- Moving part of a cream dispenser's outlet valve; cream flows through it to the nozzle. 50,000 a year.
- Datum: the rim of the seat in the head; lengths run outward.
- Head: cone from 12 to 9 mm over 2.6 mm, 9 mm bore to 12.5, hexagon 8 mm across flats to 17.5.
- Opens by moving 2.5 mm inward. Comes out inward for washing, but pressure must never blow it outward.
- Thrust ring: 7.7 mm hole, 1.2 mm thick, underside at 28; pushes with 250 N.
- Nozzle: starts at 29.2; 7.3 mm socket for 4 mm, then M7 × 0.75 for 7 mm. Unscrewed by hand, so the stem must not turn.
- Seals: seat ring 10.6 × 5.1 × 2 mm; O-rings 6.5 × 1.5 in the bore and 5.5 × 1 in the socket.
- 30 bar; a 50 N side knock 57 mm beyond the nozzle's start.
- Dishwasher.

Grooves, thread and guide must run true to each other, so the stem is turned in one chucking from 303, a stainless steel that cuts freely.

A 13 mm foot, wider than the seat, keeps it in against pressure. The seat ring sits above the foot in a 5.4 mm groove, backed by an 8.8 mm land, so about two thirds of its section is held when cream rushes past.

Cream enters a 3 mm cross hole 5 mm up and leaves through a 3.6 mm bore. The 8.95 mm guide holds the larger O-ring in a groove above that hole, so cream stays out of the works beyond. From 11.3 mm the stem is a hexagon 7.94 mm across flats, which slides in the head's and can't turn.

At 28 mm a shoulder takes the thrust ring. A 7.25 mm pilot fits the nozzle's socket and shares a side knock. Without its help, the small O-ring's groove beside it would see about 190 MPa, so this is the place to test.

CAD program (FreeCAD, mm):

```python
"""Stem."""

import math

import FreeCAD as App
import Part
from FreeCAD import Vector

seat_s = 17
hex_af = 8
hex_play = 0.06
hex_z = 11.3
ring_s = 45
ring_t = 1.2
foot_d, foot_t, foot_edge, waist_d, land_d, stem_d, stem_bore = 13, 2.5, 0.5, 7, 8.8, 8.95, 3.6
seat_seal_z, land_l, waist_z, guide_z, port_z, port_d = 0.6, 0.8, 6.6, 7, 5, 3  # from the face of the stem's foot
seat_seal_t = 2
seat_groove_d = 5.4
gland_z, gland_d, gland_w, tip_gland_d, tip_gland_w = 8, 6.6, 2, 5.6, 1.6  # O-ring grooves
stem_thread = 7
stem_tip_l = 10.5
pilot_d = 7.25
pilot_l = 2
stem_shoulder = ring_s - seat_s
tip_gland_z = stem_shoulder + ring_t + pilot_l
stem_l = stem_shoulder + ring_t + stem_tip_l


def half_section(*points):
    """The face that a round piece is revolved from; a point is (diameter, height)."""
    corners = [Vector(d / 2, 0, z) for d, z in points]
    return Part.Face(Part.makePolygon(corners + corners[:1]))


land_z = seat_seal_z + seat_seal_t
stem_foot = [(foot_d - 2 * foot_edge, -foot_t), (foot_d, foot_edge - foot_t), (foot_d, 0), (land_d, 0), (land_d, waist_z), (stem_d, guide_z)]
stem_tip = [(stem_d, stem_shoulder - 0.2), (stem_d - 0.4, stem_shoulder), (pilot_d, stem_shoulder), (pilot_d, tip_gland_z),
            (stem_thread, tip_gland_z + tip_gland_w), (stem_thread, stem_l - 0.6), (stem_thread - 1.2, stem_l)]
stem_grooves = [(seat_groove_d, seat_seal_z, land_z), (waist_d, land_z + land_l, waist_z), (gland_d, gland_z, gland_z + gland_w),
                (tip_gland_d, tip_gland_z, tip_gland_z + tip_gland_w)]
stem_bore_z = port_z - 0.3

stem = half_section(
    (0, -foot_t), *stem_foot, *stem_tip, (stem_bore, stem_l), (stem_bore, stem_bore_z), (0, stem_bore_z - 0.65)
).revolve(Vector(0, 0, 0), Vector(0, 0, 1), 360)

for d, z0, z1 in stem_grooves:
    groove = Part.makeCylinder(foot_d / 2, z1 - z0, Vector(0, 0, z0))
    groove = groove.cut(Part.makeCylinder(d / 2, z1 - z0, Vector(0, 0, z0)))
    stem = stem.cut(groove)

hex_r = (hex_af - hex_play) / 2 / math.cos(math.pi / 6)  # to a corner
hex_points = [Vector(hex_r * math.cos(i * math.pi / 3), hex_r * math.sin(i * math.pi / 3), hex_z) for i in range(6)]
hex_bar = Part.Face(Part.makePolygon(hex_points + hex_points[:1])).extrude(Vector(0, 0, stem_l))
hex_cut = Part.makeCylinder(foot_d / 2, stem_l, Vector(0, 0, hex_z)).cut(hex_bar)
port = Part.makeCylinder(port_d / 2, 2 * foot_d, Vector(0, -foot_d, port_z), Vector(0, 1, 0))

result = stem.cut(hex_cut).cut(port).removeSplitter()
Part.show(result)
```
